At each end of a servo motor's magnet rotor, something must close off the magnets and give the balancer a place to add weight.

Measured from the shaft's axis and the end of the rotor's iron:

- Shaft: steel, 55.05 diameter, no keyway at this place.
- Magnets: radius 49 to 54.8, ending 0.1 short of the iron's end. Their field must not be short-circuited.
- A shaft collar, 64 diameter, starts 3 from the iron at the rear. At the front, a bearing starts 5 from it.
- Stator bore: 112.
- Rotor's iron: ten 10 mm holes run through it, on an 80 mm circle.
- Correction: at least 50 g mm at each end, with putty of about 2 g/cm³ that cannot fly off at 3,500 rpm.
- The rotor gets hot, above 100 °C.
- 6,000 a year, the same piece at both ends.

Steel would carry the magnets' field from pole to pole across their ends, so the plate is aluminium 6061-T6. It is blanked with its holes in one die, and then bored for the shaft fit.

The thickness is 3 mm, which just fills the space before the collar. At 108 mm diameter it covers most of each magnet's end and stays 2 mm clear of the stator.

Twenty 7 mm holes on a 90 mm circle hold the putty, and their outer walls keep it in against rotation. A full hole takes 115 mm³, or 0.23 g. Filling the ten holes on one side gives 0.23 × 45 × 6.4 = 66 g mm. Some holes open partly onto those in the iron, and putty can pass through there, so it is weighed before it goes in.

The bore is 54.96, or 0.09 mm tight. Aluminium outgrows the steel shaft and loses most of that grip when hot, so the plate is also bonded to the iron. Both bore edges are chamfered 0.5 mm, and either face can go on first.

The part in build123d (millimetres):

```python
"""Balance plate."""

import math
from build123d import *

LEAD = 0.5  # chamfer of the bore's edges
POLES = 10
PLATE_D, PLATE_T, PLATE_HOLE, PLATE_HOLE_CIRCLE, PLATE_GRIP = 108, 3, 7, 90, 0.09
ROTOR_SEAT = 55
ROTOR_GRIP = 0.05


def polar(r, degrees):
    return r * math.cos(math.radians(degrees)), r * math.sin(math.radians(degrees))


def nearest(sketch, point):
    return sketch.vertices().sort_by_distance((*point, 0))[0]


def figure(points, plane=Plane.XY):
    """A closed figure through (u, v) or (u, v, corner radius)."""
    with BuildSketch(plane) as flat:
        with BuildLine():
            Polyline(*[p[:2] for p in points], close=True)
        make_face()
        for p in points:
            if len(p) > 2:
                fillet(nearest(flat, p[:2]), p[2])
    return flat.sketch


def section(*points):
    """Half a section (radius, z), to be revolved about z."""
    return figure(points, Plane.XZ)


def tube(inside, outside, start, end):
    return section((inside / 2, start), (outside / 2, start), (outside / 2, end), (inside / 2, end))


def on_rear(z, points):
    return [Location((x, y, z)) for x, y in points]


PLATE_HOLES = [polar(PLATE_HOLE_CIRCLE / 2, 90 + 180 / POLES * k) for k in range(2 * POLES)]  # for balancing putty, up to 65 g mm a plate
PLATE_BORE = ROTOR_SEAT + ROTOR_GRIP - PLATE_GRIP

with BuildPart() as plate:
    revolve(tube(PLATE_BORE, PLATE_D, 0, PLATE_T), Axis.Z)
    chamfer(plate.edges().filter_by(GeomType.CIRCLE).group_by(SortBy.RADIUS)[0], LEAD)
    with Locations(on_rear(PLATE_T, PLATE_HOLES)):
        Hole(PLATE_HOLE / 2, PLATE_T)

result = plate.part
```
